A lathe tailstock's handwheel turns in the housing but must not move endwise, and this piece holds it against 1 kN pulling away from the housing. The housing's flat rear face is 50 mm across, with a 24 mm seat in its middle and four M4 tapped holes on a 38 mm circle, at 45 degrees to the level. The wheel's 23.9 mm collar lies in the seat, 0.1 mm below the face; behind it the hub has a groove 19 mm across and 4.2 mm wide, and then widens again, so nothing can be threaded over it. The wheel rubs on the piece, with oil, at hand speed. Two go into each tailstock, 1,000 a year.

Since nothing passes over the hub, the ring is made as two equal halves that slide into the groove from the sides. Each is laser-cut from mild steel S235, case-hardened against the rubbing collar, ground on both faces and blackened.

At 3.8 mm thick it has 0.3 mm of room behind it in the groove. The 19.6 mm bore clears the groove's floor by 0.3 mm and leaves the collar about 144 mm² to bear on, 7 MPa at 1 kN. The outside follows the 50 mm face, so that the half ring can pry on its full width.

Each half carries 500 N about 6.5 mm inside its two screws. Across the screw holes that bends the plate to about 40 MPa. A 0.6 mm gap between the halves keeps them from touching before they are screwed down.

The part in OpenSCAD (millimetres):

```openscad
// Retainer.

$fn = 96;

FLANGE_D = 50;
GROOVE_D = 19;
RETAINER_T = 3.8;
RETAINER_BORE = GROOVE_D + 0.6;
RETAINER_SPLIT = 0.6;
RETAINER_CORNER = 0.5;
SCREWS = 4;
SCREW_R = 19;
SCREW_HOLE = 4.5;

module other_half() {
    translate([-FLANGE_D, -RETAINER_SPLIT / 2])
        square([2 * FLANGE_D, FLANGE_D]);
}

module screw_holes() {
    for (i = [0 : SCREWS - 1])
        rotate(180 / SCREWS + i * 360 / SCREWS)
            translate([SCREW_R, 0])
                circle(d = SCREW_HOLE);
}

module retainer() {
    linear_extrude(RETAINER_T)
        difference() {
            offset(r = RETAINER_CORNER)
                offset(delta = -RETAINER_CORNER)
                    difference() {
                        circle(d = FLANGE_D, $fn = 192);
                        circle(d = RETAINER_BORE);
                        other_half();
                    }
            screw_holes();
        }
}

retainer();
```
